Changing a solid tyre in the field should not open the greased hub behind it. This part holds the tyre's outboard side and comes off for the change.

Datum: the rim's outboard face, on the axle. From it a round nose, 132 across, stands out 5 mm and runs into a dome. The face has six M4 threads, 13 deep, on a 148 circle. The tyre's seat is 160 across. The tyre's bead is 57 wide on a 54 wide seat, so it has to be squeezed. Beside the bead the tyre has a recess 170.4 across.

Mud, stones and crop stems brush past. Quantity: 120 a year.

A loose ring is enough: with it off, nothing stands above the 160 seat and the tyre slides straight out, while the hub stays shut.

The ring is 170 outside, so it covers 5 mm of the bead all round and fits the tyre's recess. Its bore of 132.2 slips over the nose, which centres it. At 5 thick it ends level with the nose, where the dome begins, and leaves no step to catch stems.

Six countersunk M4 screws draw it down and squeeze the bead. The countersinks are 2.2 deep and leave 2.8 mm of metal under the heads. The outer edges are chamfered 1 to spare the rubber, and the bore has a 0.5 lead-in on the rim's side.

It is turned from 6061 tube, which wastes less than a solid disc, in two set-ups. The holes are countersunk in a jig.

CAD program (build123d, mm):

```python
"""Rim flange. With it off, the tyre slides from the rim and the hub stays shut."""

import math
from build123d import *

Z = Vector(0, 0, 1)
ON_BASE = (Align.CENTER, Align.CENTER, Align.MIN)


def ring_of(circle, angles, z=0):
    """Places on a bolt circle of that diameter about the z axis."""
    return [(circle / 2 * math.cos(math.radians(a)), circle / 2 * math.sin(math.radians(a)), z) for a in angles]


CLEARANCE = {3: 3.4, 4: 4.5, 5: 5.5, 6: 6.6}
COUNTERSINK = {3: 6.72, 4: 8.96, 5: 11.2}  # ISO 10642
LEAD_IN = 0.5
RIM_D = 170
RIM_CIRCLE = 148
RIM_ANGLES = range(0, 360, 60)
RIM_FLANGE_T = 5
DOME_D = 132


def holes(mouths, way, d, depth):
    with Locations(*[Plane(Vector(mouth), z_dir=way) for mouth in mouths]):
        Cylinder(d / 2, depth, align=ON_BASE, mode=Mode.SUBTRACT)


def coned(mouths, way, wide, narrow):
    """A 90 degree countersink or lead-in."""
    with Locations(*[Plane(Vector(mouth), z_dir=way) for mouth in mouths]):
        Cone(wide / 2, narrow / 2, (wide - narrow) / 2, align=ON_BASE, mode=Mode.SUBTRACT)


def countersunk(mouths, way, d, depth):
    holes(mouths, way, CLEARANCE[d], depth)
    coned(mouths, way, COUNTERSINK[d], CLEARANCE[d])


def broken(profile):
    """The corners of a profile, with each (r, z, c) chamfered by c."""
    points = []
    for before, here, after in zip([profile[-1], *profile], profile, [*profile[1:], profile[0]]):
        corner = Vector(here[:2])
        cut = [corner + (Vector(other[:2]) - corner).normalized() * here[2] for other in (before, after)] if len(here) > 2 else [corner]
        points += [(p.X, p.Y) for p in cut]
    return points


def turned(profile, mode=Mode.ADD):
    """Revolves a profile of (r, z) or (r, z, chamfer) about z."""
    with BuildSketch(Plane.XZ, mode=Mode.PRIVATE) as section:
        Polygon(*broken(profile), align=None)
    revolve(section.sketch, Axis.Z, mode=mode)


RIM_FLANGE_PROFILE = [(DOME_D / 2 + 0.1, 0, LEAD_IN), (RIM_D / 2, 0, 1), (RIM_D / 2, RIM_FLANGE_T, 1), (DOME_D / 2 + 0.1, RIM_FLANGE_T)]

with BuildPart() as part:
    turned(RIM_FLANGE_PROFILE)
    countersunk(ring_of(RIM_CIRCLE, RIM_ANGLES, RIM_FLANGE_T), -Z, 4, RIM_FLANGE_T)

result = part.part
```
